An acrylic electrode rod, 6.5 mm across, lies in a V groove under a clamping strap. One hand-turned screw pulls the strap down.

Take the block's face around the thread as zero. The M3 thread goes 8 mm deep and is blind. The strap's top is at 6.9 mm; it is 3 mm thick with a 3.4 mm hole. The rod's surface passes 2 mm from the screw's axis, so nothing thicker than the thread may go below the strap.

About 90 N of pull keeps the rod from slipping. It must come from two fingers, with no tool, and the acrylic shouldn't be easy to crush. The grip should stand at least 8 mm above the strap, so that fingers clear it. The screw is used in a dry laboratory, and wiped if wetted. One per rig, 150 a year.

Two fingers must make 90 N. On M3 that takes about 0.2 × 3 × 90 = 54 N·mm, or 10 N at the rim of an 11 mm head. A larger head would only make it easier to crush the rod.

The screw is turned in one piece from free-cutting steel and blackened. The finish suits a dry room but not standing saline.

The threaded part is 13 mm long. It passes the strap, crosses the gap and engages 6.1 mm of the block's thread, two diameters, with 1.9 mm left at the bottom so it can't jam before the rod is held. A 0.4 mm chamfer starts it easily.

Above the strap, a neck 6 mm across and 10 mm long lifts the 4 mm high head clear for the fingers. The neck's lower face is the bearing shoulder. Over the 3.4 mm hole it has 19 mm² of contact, so 90 N presses at 5 MPa. The head's edges are chamfered.

CAD program (CadQuery, mm):

```python
"""Rod thumbscrew. z = 0 is the neck's lower face, on the strap's top, 6.9 mm above the block's face; the head is up."""

import cadquery as cq

EDGE = 0.4  # chamfer round the show faces
THUMB_THREAD, THUMB_NECK_D, THUMB_NECK_L, THUMB_D, THUMB_H = 13, 6, 10, 11, 4

result = (
    cq.Workplane("XY")
    .workplane(offset=-THUMB_THREAD)
    .circle(3 / 2)
    .extrude(THUMB_THREAD)
    .faces("<Z")
    .chamfer(EDGE)
    .union(cq.Workplane("XY").circle(THUMB_NECK_D / 2).extrude(THUMB_NECK_L))
    .union(
        cq.Workplane("XY")
        .workplane(offset=THUMB_NECK_L)
        .circle(THUMB_D / 2)
        .extrude(THUMB_H)
        .faces("<Z or >Z")
        .chamfer(EDGE)
    )
)
```
